We need the shorter handle of a folding multitool, 200,000 a year. Datum: midway between the two handle pivots, x toward the scissor tips.

It turns on a 2.9 mm post at (0, 5). It holds two 1.5 mm layers: a scissor tang and a rocker, then two bar springs. A 2 mm rivet at (50.2, 5.9) pins the springs. Their backs rest at y = 9.4, from x = 22.5 to 42.5, where 1.1 mm chamfers on the edges beside the walls clear a fold's inside bends. At x = 22.45 a step in one spring pushes toward the tail with 440 N in normal cutting and about 1,500 N at worst. The springs also pull the post away from their seat with up to 150 N.

The knife's spring lies on the rear face, with a 1.8 mm peg, 0.7 mm high, at (28, 2.3). The post leaves 4.75 mm for this part and its contents. Shut, it rests on the other handle's edge, which runs from (42, 0.8) to (49, 2.8). It is carried in sweaty pockets.

Two walls joined by a floor hold the layers and back the springs, so I fold a channel from 0.8 mm 420 stainless. The inside bend is 1.2 mm, and the walls stand 3.1 mm apart, which gives the layers 0.1 mm of play.

The floor runs only from x = 22.5 to 42.5. Its front end is the abutment for the spring's step, and ahead of it the tang has room to turn. The walls carry the post 22.5 mm beyond that end, so their edges dip slightly below the bend line and sweep into round reliefs; a sharp corner there would concentrate the stress.

The rear wall has a 1.9 mm hole for the knife spring's peg. Five holes lighten the front wall.

At this volume a progressive die pays. The pin holes are drilled after folding, so that both walls line up. Then the frame is hardened to 48 HRC, polished and passivated.

CAD program (FreeCAD, mm):

```python
"""Short frame. z = 0 is the multitool's back; the frame's rear face lies at z = 4.5."""

import math

import FreeCAD as App
import Part
from FreeCAD import Vector

PLAY = 0.1
SCALE_T = 3.0
TOOL_T = 1.5  # knife and its spring
SHEET = 0.8  # thicker sheet doesn't fold tight enough
BLADE_T = 1.5  # scissor blades, rockers and their springs
CHANNEL = 2 * BLADE_T + PLAY
Z_TOOL = SCALE_T
Z_REAR = Z_TOOL + TOOL_T
Z_MID = Z_REAR + SHEET + CHANNEL / 2
Z_FRONT = Z_MID + CHANNEL / 2 + SHEET
PIVOT_Y = 5.0
SHORT_PIVOT = (0, PIVOT_Y)
SHORT_TAIL = (50.2, 5.9)
PIVOT_D, TAIL_D = 3.0, 2.0
KNIFE_KEY = (28.0, 2.3)
KEY_HOLE = 1.9
BEND_R = 1.2  # the least that the sheet bears
BEND_OUT = BEND_R + SHEET
FLOOR_X0, FLOOR_X1 = 22.5, 42.5
SHORT_BACK = 10.2
SHORT_BEND = SHORT_BACK - BEND_OUT
RUN_IN_X, DIP_X, DIP, DIP_R, FOOT_X = 18.3, 20.7, 0.2, 2.2, 21.5
BEND_RELIEF = [(FOOT_X, 0, 0), (22.9, 0.55, 1.6), (23.4, 1.5, 0.4), (FLOOR_X0, 1.65, 0)]  # seen from the front, from the bend line outward
SHORT_END = [(3, 9.5, 10), (-4.2, 9.2, 4.0), (-4.2, -0.1, 4.1)]
SHORT_NOSE = [(42, 0.9, 18), (49, 2.9, 40), (55, 5.4, 0.4), (49.3, 9.2, 9), (43.9, 9.2, 0.8)]
SHORT_EDGE = [(43.1, SHORT_BEND, 0.8), (FLOOR_X1, SHORT_BEND, 0), (FOOT_X, SHORT_BEND, 0), (DIP_X, SHORT_BEND - DIP, DIP_R), (RUN_IN_X, 8.8, 6), (14, 8.8, 60)]
SHORT_FRONT = [*SHORT_END, (13, 3.6, 55), (28, 3.9, 55), *SHORT_NOSE, *SHORT_EDGE]
SHORT_REAR = [*SHORT_END, (11, 3.0, 10), (19, 3.0, 3), (23, 0.3, 3), (34, 0.3, 20), *SHORT_NOSE, *SHORT_EDGE]
SHORT_HOLES = [(5.7, 5.9, 2.8), (10.2, 6.0, 2.0), (37.3, 5.4, 2.4), (41.1, 4.4, 3.1), (45.6, 4.6, 3.6)]


def outline(corners):
    """The edges of an outline with rounded corners."""
    points = [Vector(x, y, 0) for x, y, _ in corners]
    arcs = []  # start, middle and end of each corner's arc
    for i, (_, _, r) in enumerate(corners):
        p = points[i]
        if r == 0:
            arcs.append([p, p, p])
            continue
        back = (points[i - 1] - p).normalize()
        ahead = (points[(i + 1) % len(points)] - p).normalize()
        half = back.getAngle(ahead) / 2
        reach = r / math.tan(half)
        middle = p + (back + ahead).normalize() * (r / math.sin(half) - r)
        arcs.append([p + back * reach, middle, p + ahead * reach])

    # arcs that crowd the edge between them meet halfway
    for i in range(len(arcs)):
        gap = arcs[i][0] - arcs[i - 1][2]
        if gap.dot(points[i] - points[i - 1]) < 0:
            arcs[i][0] = arcs[i - 1][2] = arcs[i - 1][2] + gap * 0.5

    last = arcs[-1][2]
    edges = []
    for (start, middle, end), (_, _, r) in zip(arcs, corners):
        if (start - last).Length > 1e-6:
            edges.append(Part.LineSegment(last, start).toShape())
        if r > 0:
            edges.append(Part.Arc(start, middle, end).toShape())
        last = end
    return edges


def wall(corners, holes, z):
    """A flat wall with round holes, its rear face at z."""
    plate = Part.Face(Part.Wire(outline(corners))).extrude(Vector(0, 0, SHEET))
    drills = [Part.makeCylinder(d / 2, SHEET + 2, Vector(x, y, -1)) for x, y, d in holes]
    return plate.cut(drills).translated(Vector(0, 0, z))


def relief_cutter(bend_y):
    """The relief in the front bend, its sides square to the bent sheet."""
    # both ends of the relief run on past the sheet
    (ax, ay, _), (bx, by, _) = BEND_RELIEF[:2]
    (cx, cy, _), (dx, dy, _) = BEND_RELIEF[-2:]
    foot = (ax - 0.1 * (bx - ax), ay - 0.1 * (by - ay), 0)
    top = (dx + 0.2 * (dx - cx), dy + 0.2 * (dy - cy), 0)
    left = FOOT_X - 2
    edges = outline([foot, *BEND_RELIEF[1:-1], top, (left, top[1], 0), (left, foot[1], 0)])

    # every side runs straight out from the bend's axis
    count = 13
    parameters = [i / (count - 1) for i in range(count)]
    sections = []
    for height in (BEND_R / 2, BEND_OUT + 0.1):
        section = []
        for edge in edges:
            points = [
                Vector(p.x, bend_y + height * math.tan(math.asin(p.y / BEND_OUT)), Z_FRONT - BEND_OUT + height)
                for p in edge.discretize(count)
            ]
            curve = Part.BSplineCurve()
            curve.interpolate(Points=points, Parameters=parameters)
            section.append(curve.toShape())
        sections.append(section)

    faces = [Part.Face(Part.Wire(section)) for section in sections]
    faces += [Part.makeRuledSurface(inner, outer) for inner, outer in zip(*sections)]
    return Part.makeSolid(Part.makeShell(faces))


def rounded_block(bend_y, inset):
    """A block along the channel, rounded where the sheet bends."""
    x0 = FOOT_X - 1
    block = Part.makeBox(
        FLOOR_X1 - x0,
        SHEET + BEND_OUT - inset,
        Z_FRONT - Z_REAR - 2 * inset,
        Vector(x0, bend_y - SHEET, Z_REAR + inset),
    )
    edges = [e for e in block.Edges if e.BoundBox.YMin > bend_y and e.BoundBox.XLength > 1]
    return block.makeFillet(BEND_OUT - inset, edges)


def channel_floor(bend_y):
    """The floor and its two bends, trimmed at the reliefs."""
    height = Z_FRONT - Z_REAR + 2
    below = Part.makeBox(FLOOR_X1 - FOOT_X + 4, 2, height, Vector(FOOT_X - 2, bend_y - 2, Z_REAR - 1))
    beside = Part.makeBox(FLOOR_X0 - FOOT_X + 2, BEND_OUT, height, Vector(FOOT_X - 2, bend_y + 0.7, Z_REAR - 1))
    floor = rounded_block(bend_y, 0).cut(rounded_block(bend_y, SHEET)).cut(below).cut(beside)
    relief = relief_cutter(bend_y)
    return floor.cut(relief).cut(relief.mirror(Vector(0, 0, Z_MID), Vector(0, 0, 1)))


def channel(front, rear, bend_y):
    """Two walls and the floor between them."""
    return front.fuse([rear, channel_floor(bend_y)]).removeSplitter()


pins = [(*SHORT_PIVOT, PIVOT_D), (*SHORT_TAIL, TAIL_D)]

result = channel(
    wall(SHORT_FRONT, pins + SHORT_HOLES, Z_FRONT - SHEET),
    wall(SHORT_REAR, pins + [(*KNIFE_KEY, KEY_HOLE)], Z_REAR),
    SHORT_BEND,
)
Part.show(result)
```
